Lower half of a drone's removable lithium battery; its outside is the craft's belly. Millimetres: x right and y forward from the craft's centre, z up from the belly's face.

- Body opening: x ±25.5, y −35.6 to 21.6, corner radius 3.
- Two stacked cells, 94 g: x ±21.5, y −33 to 19, z 1.2 to 20.2.
- Upper case: joins at z 4.9; outside x ±25.25, wall 1.3. Ribs under its lid have their outer faces at x ±21.7, z 22.3 to 23.5.
- Its two latches, 22 wide about y 1, are pinched inward with about 10 N. At z 10.7 their inner faces stand at x ±24.35 and must stop after 1.5, well before they can press on a cell.
- Label outside: 31 × 37.

A faulty cell must not set the case alight. Landings press the cells down with 5 N. The owner also pulls at the front edge. 60,000 a year.

The panel is a shallow tray that must also guard the cells from the owner's fingers. It is moulded in PC-ABS of grade V0, which puts itself out once a small flame is taken away, and can be welded to an upper case of the same plastic. V0 is rated by thickness: the grade must hold it at 0.9 mm, which is all that the recesses leave of the floor. A burning cell is a larger flame than the rating's burner, so a test with a faulty cell must still show that the case doesn't burn on.

The floor is 1.2 mm and the rim 1.3 mm thick, with about 0.3 mm of gap to the body.

Between each latch and the cells stands a wall 1.3 mm thick at its foot. It stands 0.1 mm beside the cells and meets the latch after its 1.5 mm. It rises 22 mm from the floor and would bend if it stood alone, so two returns stiffen its ends and its top leans on the lid's rib.

A tab on each side, near the rear, reaches 1.4 mm above the joint and centres the upper case from side to side for welding; the welding nest must hold it fore and aft. The weld is ultrasonic. A flat rim would melt unevenly, so a ridge along its middle, 0.3 mm high and 0.35 mm wide at its foot, melts first. It runs wherever the upper case meets the rim, and stops beside the latches, where the case is open. Outside are two recesses 0.3 mm deep: one for the label, and one at the front edge for fingernails. The second is open to the front, and alone it would give a nail no ledge to pull on. So a lip stands at the foot of its front edge, 14 mm wide about x 0, 1.2 mm thick and 1 mm forward. The mould's core forms the rim's face above the lip; the face leans back to let the core draw, which leaves the rim 1.15 mm thick at the joint there.

The lip reaches past the body's opening, so the battery doesn't go in until the body has a notch for it. The designer of the body's lower shell is asked for one in the opening's front edge, through the shell's floor: 16 mm wide about x 0 and 3 mm deep, to y 24.6. A nail then has about 2 mm in front of the lip, and 1.2 mm above it, under the memory card's slot. The notch stays open to dust and spray.

The part in CadQuery (millimetres):

```python
"""Belly panel. Here z counts from the floor on which the craft stands: the belly's face, the brief's z 0, lies at 31.5."""

from math import hypot
import cadquery as cq

PARTING = 57  # height of the seam between the body's upper and lower shells
BELLY = 31.5
WALL = 1.2
DRAFT = 1
HULL = [
    ((0, 95.5), (0, 70, 42)),
    ((14, 95), (13, 70, 42)),
    ((26.2, 91), (24, 68, 41)),
    ((30, 78.5), (28.8, 63, 38)),
    ((31.6, 68), (30, 57, 34.5)),
    ((31.9, 57), (30, 50, 33.5)),
    ((31.9, 44), (29.5, 41, 33)),
    ((31.9, 32), (28.5, 32, 34)),
    ((31.9, 27), (28, 27, 35)),
    ((28.7, 22), (27.5, 22, 33)),
    ((28.5, 15), (27.5, 15, 33)),
    ((28.4, 2), (27.5, 2, 33)),
    ((28.2, -10), (27.5, -10, 33)),
    ((28.3, -16), (27.5, -16, 33)),
    ((31.9, -22), (27.5, -22, 37)),
    ((31.9, -28), (27.5, -28, 38)),
    ((31.9, -43), (27.5, -43, 38)),
    ((31.9, -57), (27.5, -57, 37)),
    ((31.9, -63.5), (27.5, -64, 36)),
    ((28.3, -69.5), (26.5, -69, 34)),
    ((24, -74.8), (23, -73.5, 33)),
    ((13, -76.6), (12.5, -75.7, 33)),
    ((0, -76.8), (0, -76, 33)),
]
BAY_HALF, BAY_FRONT, BAY_BACK, BAY_R, BAY_GAP = 25.5, 21.6, -35.6, 3, 0.25
LABEL, LABEL_DEEP, NAIL_NOTCH = (-15.8, 15.8, -25.4, 13), 0.3, (17.6, 19)
BATTERY_SPLIT, BATTERY_TOP, BATTERY_WALL = 36.4, 56.3, 1.3
CELL_SIZE = (43, 52, 9.5)
LATCH_Y = 1
LATCH_W = 22
GUARD_X, GUARD_HALF, GUARD_TOP = CELL_SIZE[0] / 2 + 0.1, LATCH_W / 2 + 2.8, 54.7  # the wall that stops a latch
LIP_HALF, LIP_OUT, LIP_T = 7, 1, 1.2  # the lip that a nail pulls; the body's lower shell needs a notch for it
RIDGE_W, RIDGE_HIGH, RIDGE_LEAN = 0.35, 0.3, 26.5  # the ridge that melts in the weld


def pad(x0, x1, y0, y1, z0, z1, draft=DRAFT, r=0):
    """A rectangle at z0, with corners of radius r, that narrows toward z1."""
    outline = cq.Sketch().rect(x1 - x0, y1 - y0)
    if r:
        outline = outline.vertices().fillet(r).reset()
    plane = cq.Plane(((x0 + x1) / 2, (y0 + y1) / 2, z0), (1, 0, 0), (0, 0, z1 - z0))
    return cq.Workplane(plane).placeSketch(outline).extrude(abs(z1 - z0), taper=draft)


def hull_profile(row, count=12):
    """Evenly spaced points of the hull's profile, and its directions there, from the rim to the flat of the belly."""
    (x, y), (bx, by, knee) = row
    lean = 0.045 * abs(knee - PARTING) / hypot(x, y / 6)
    curve = cq.Edge.makeBezier([
        cq.Vector(x, y, PARTING),
        cq.Vector(x * (1 - lean * 0.6), y * (1 - lean / 6), knee),
        cq.Vector(bx, by, BELLY + 0.4),
        cq.Vector(0.72 * bx, -14 + (0.8 if by > -14 else 0.88) * (by + 14), BELLY),
    ])
    return [(curve.positionAt(k / count), curve.tangentAt(k / count)) for k in range(count + 1)]


def hull(inset=0.0):
    """The body below the parting, inset from its skin; a room reaches past the parting."""
    profiles = [hull_profile(row) for row in HULL]
    profiles += [[tuple(cq.Vector(-v.x, v.y, v.z) for v in spot) for spot in profile] for profile in profiles[-2:0:-1]]
    n, levels = len(profiles), []
    last = len(profiles[0]) - 1

    def smooth(v, k):
        return (v[k - 1] + v[k] * 4 + v[(k + 1) % n]) * (1 / 6)

    for level, spots in enumerate(zip(*profiles)):
        net, way = zip(*spots)
        points = []
        for k in range(n):
            if level == last:
                normal = cq.Vector(0, 0, -1)
            else:
                normal = smooth(way, k).cross(net[(k + 1) % n] - net[k - 1]).normalized() * -1
            p = smooth(net, k) - normal * inset
            points.append(p if level else cq.Vector(p.x, p.y, PARTING + (0.2 if inset else 0)))
        edge = cq.Edge.makeSpline(points[n // 2:] + points[:n // 2], periodic=True, parameters=list(range(n + 1)))
        levels.append(cq.Wire.assembleEdges([edge]))
    return cq.Workplane(obj=cq.Solid.makeLoft(levels))


def bay(z0, z1, inset=0.0, draft=DRAFT):
    return pad(-BAY_HALF + inset, BAY_HALF - inset, BAY_BACK + inset, BAY_FRONT - inset, z0, z1, draft, BAY_R - inset)


panel = bay(BATTERY_SPLIT, BELLY - 1, BAY_GAP, 0.6).intersect(hull())
panel = panel.cut(bay(BATTERY_SPLIT + 0.1, BELLY, BAY_GAP + BATTERY_WALL, 0.6).intersect(hull(WALL)))

# the nail's lip, and the rim's face above it, which leans back so that the mould's core can draw
half, y = NAIL_NOTCH
lip_top = BELLY + LABEL_DEEP + LIP_T
panel = (
    panel
    .union(pad(-LIP_HALF, LIP_HALF, BAY_FRONT - 1, BAY_FRONT - BAY_GAP + LIP_OUT, lip_top, BELLY + 0.1))
    .cut(pad(-LIP_HALF - 0.1, LIP_HALF + 0.1, BAY_FRONT - BAY_GAP - 0.15, BAY_FRONT + 3, BATTERY_SPLIT + 0.1, lip_top))
    .cut(pad(*LABEL, BELLY - 0.1, BELLY + LABEL_DEEP, 30, 2.5))
    .cut(pad(-half, half, y, BAY_FRONT + 3, BELLY - 0.1, BELLY + LABEL_DEEP, 70))
)

# the weld's ridge along the middle of the rim, but not beside the latches, where the upper case is open
foot, crest, open_half = BAY_GAP + (BATTERY_WALL - RIDGE_W) / 2, BATTERY_SPLIT + RIDGE_HIGH, GUARD_HALF - BATTERY_WALL
ridge = (
    bay(BATTERY_SPLIT, crest, foot, RIDGE_LEAN)
    .cut(bay(crest + 0.1, BATTERY_SPLIT - 0.1, foot + 0.15, RIDGE_LEAN))
    .cut(cq.Workplane(origin=(0, LATCH_Y, BATTERY_SPLIT)).box(60, 2 * open_half, 4))
)
panel = panel.union(ridge)

# tabs that centre the cover for welding, and a wall with two returns between each latch and the cells
x, y = BAY_HALF - BAY_GAP - BATTERY_WALL - 0.05, BAY_BACK + 8
tab = pad(x - 1.1, x + 0.6, y - 3, y + 3, BELLY, BATTERY_SPLIT + 1.4).cut(
    cq.Workplane(origin=(x, y - 4, BATTERY_SPLIT - 0.2)).box(1, 8, BATTERY_TOP - BATTERY_SPLIT + 0.2, centered=False)
)
guard = pad(GUARD_X, GUARD_X + BATTERY_WALL, LATCH_Y - GUARD_HALF, LATCH_Y + GUARD_HALF, BELLY, GUARD_TOP, 0.5)
for side in (1, -1):
    ends = sorted(LATCH_Y + side * v for v in (GUARD_HALF - BATTERY_WALL, GUARD_HALF))
    guard = guard.union(pad(GUARD_X, x, *ends, BELLY, GUARD_TOP, 0.5))
    guard = guard.union(pad(GUARD_X, x + 0.6, *ends, BELLY, BATTERY_SPLIT - 0.2, 0.5))
room = hull(WALL / 2)
for feature in (tab.intersect(room), guard.intersect(room)):
    panel = panel.union(feature).union(feature.mirror("YZ"))

result = panel
```
